At each end of a work table's travel, something must stop the table's saddle and hold the fixed sheet cover over the guide. The machine drives M3 screws in an indoor workshop.

Measured from the cover's front face (at the rear, from 1 mm behind the cover's end), the axis's middle and the deck's top:

- Deck: 12.7 mm aluminium with two M5 threads, 15 mm in, 12 mm to either side.
- Cover: 1.21 mm sheet, 85.6 mm wide inside, top's underside 26.8 mm up. Its front end is closed, with M4 holes 25 mm to either side, 8.5 mm up. Its rear end is open; there the M4 holes are in the top, 8 mm in, 25 mm to either side.
- Saddle: its stop face reaches up to 15 mm and comes to 42 mm at the end of normal travel. A rubber buffer, 10 × 10 mm with an M4 stud, must meet it 2 mm later.
- Impact: about 10 kg at 0.5 m/s, with 165 N of motor pull behind it.
- 1,200 a year, the same at both ends.

One block does both jobs at both ends. It is milled from 6061-T6 bar and anodised; the holes in its front and back are tapped in a jig.

The inner face lies at 30 mm, so the 10 mm buffer ends at 40 mm, 2 mm past normal travel. The buffer sits 8 mm up and covers 3 to 13 mm, all of it on the saddle's face.

The impact holds 10 × 0.5² / 2 = 1.25 J. If the buffer gives 5 mm, the mean force is 250 N, plus the motor's 165 N. It acts low, and two M5 screws hold the block down. Their heads are sunk below the top so that the cover lies flat.

The block is 82 mm wide, which leaves 1.8 mm to the cover on each side and fills the open rear end. It has M4 threads in the outer face and in the top; each end uses one pair. A 1.5 mm chamfer clears the cover's bend.

The model, in CadQuery:

```python
"""Y end block."""

import math
import cadquery as cq

SKIN = 1.21
PITCH = {3: 0.5, 4: 0.7, 5: 0.8, 6: 1, 8: 1.25}
CLEARANCE = {3: 3.4, 4: 4.5, 5: 5.5, 6: 6.6, 8: 9}
COUNTERBORE = {3: 6.5, 4: 8, 5: 9, 6: 11, 8: 14}


def pair(half, y):
    return [(-half, y), (half, y)]


BUFFER_H = 10
BUFFER_STUD = 5
OVERTRAVEL = 2
Y_POSE = 54
Y_COVER_HALF = 44
Y_COVER_H = 28
SADDLE_Y = (96, 244)
Y_END_L = SADDLE_Y[0] - Y_POSE - OVERTRAVEL - BUFFER_H
Y_BUFFER_Z = 8
Y_END_GRIP = 20
Y_END_FIX = pair(12, 15)
Y_FLAP_FIX = pair(25, 8.5)
Y_TOP_FIX = pair(25, 8)  # as on the front block; the rear one is turned round


def tapped(body, face, points, d, length, grip):
    """The threads of a screw pattern: blind with room under the tip."""
    depth = math.ceil(length - grip + 1.5 * PITCH[d])
    core = round(d - PITCH[d], 1)
    return (
        body.copyWorkplane(face)
        .pushPoints(points)
        .cboreHole(core, d, depth, depth + 2 * PITCH[d])
    )


top = Y_COVER_H - SKIN
top_face = cq.Workplane("XY", origin=(0, 0, top))
front_face = cq.Workplane("XZ", origin=(0, SKIN, 0))
back_face = cq.Workplane("ZX", origin=(0, Y_END_L, 0))

end = (
    cq.Workplane("XY", origin=(0, SKIN, 0))
    .box(2 * (Y_COVER_HALF - 3), Y_END_L - SKIN, top, centered=(True, False, False))
    .faces(">Z")
    .edges("<Y")
    .chamfer(1.5)
)

# The clearance holes; the heads are sunk where the piece is thicker than the grip.
end = (
    end.copyWorkplane(top_face)
    .pushPoints(Y_END_FIX)
    .cboreHole(CLEARANCE[5], COUNTERBORE[5], top - Y_END_GRIP)
)

end = tapped(end, front_face, Y_FLAP_FIX, 4, 8, SKIN)
end = tapped(end, top_face, Y_TOP_FIX, 4, 8, SKIN)
end = tapped(end, back_face, [(Y_BUFFER_Z, 0)], 4, BUFFER_STUD, 0)

result = end
```
